Five lead batteries stand in a row in a mower's steel box. One separator goes between each two, and one at each end of the row. Datum: the batteries' underside and the middle of their length.

- Batteries: 77 wide, 181 long, 170 high. The row allows 2 mm for each separator.
- The box walls are 94.5 mm from the middle, at both ends of the batteries.
- Foam pads on those walls fill the gap from 61 to 101 mm up, and must bear on the batteries undisturbed.
- A padded strap presses on the batteries' tops.
- It must not creep sideways as the machine shakes.
- Damp, and perhaps traces of acid. It must insulate.
- 1,200 a year.

Hard plastic cases that rub together wear through, so the layer between them should give a little. EPDM sheet, 2 mm thick, does that; it insulates and stands both damp and battery acid. Cutting the outline from sheet by laser needs no mould.

The lower part is 175 mm wide, 3 mm short of the batteries at each end, so it never pushes on the foam pads. What keeps it from creeping is a pair of ears in the top 50 mm. They reach to 94.2 mm from the middle, 0.3 mm from each wall, and start 120 mm up, well above the pads.

The top is level with the batteries at 170 mm, so the strap's load stays on the cases. The lower corners are rounded by 5 mm, which helps the sheet slide down between two batteries, and the others by 2 mm.

CAD program (build123d, mm):

```python
"""Battery separator, drawn lying flat: +y is up, from the batteries' underside. Its ears reach the walls, above their pads."""

from math import acos, sin, tan
from build123d import *

BATTERY = (77, 181, 170)
SEPARATOR_T = 2
SEPARATOR_EAR = 50
PAD_SET = 4


def outline_face(points):
    """A face through corners (u, v) or (u, v, radius)."""
    ends, edges = [], []
    for before, here, after in zip([points[-1], *points], points, [*points[1:], points[0]]):
        p = Vector(*here[:2])
        if len(here) == 2:
            ends.append((p, p))
            continue
        a, b = (Vector(*before[:2]) - p).normalized(), (Vector(*after[:2]) - p).normalized()
        half, r = acos(a.dot(b)) / 2, here[2]
        ends.append((p + a * (r / tan(half)), p + b * (r / tan(half))))
        edges.append(Edge.make_three_point_arc(ends[-1][0], p + (a + b).normalized() * (r / sin(half) - r), ends[-1][1]))
    edges += [Edge.make_line(a[1], b[0]) for a, b in zip(ends, [*ends[1:], ends[0]]) if (a[1] - b[0]).length > 1e-6]
    return Face(Wire(edges))


class Outline(BaseSketchObject):
    """A polygon; a corner with a third number is rounded by that radius."""

    def __init__(self, *points, mode=Mode.ADD):
        super().__init__(outline_face(points), mode=mode)


half, ear, top = BATTERY[1] / 2 - 3, BATTERY[1] / 2 + PAD_SET - 0.3, BATTERY[2]
side = [(half, 0, 5), (half, top - SEPARATOR_EAR, 2), (ear, top - SEPARATOR_EAR, 2), (ear, top, 2)]
with BuildPart() as part:
    with BuildSketch():
        Outline(*side, *((-y, z, r) for y, z, r in side[::-1]))
    extrude(amount=SEPARATOR_T)

result = part.part
```
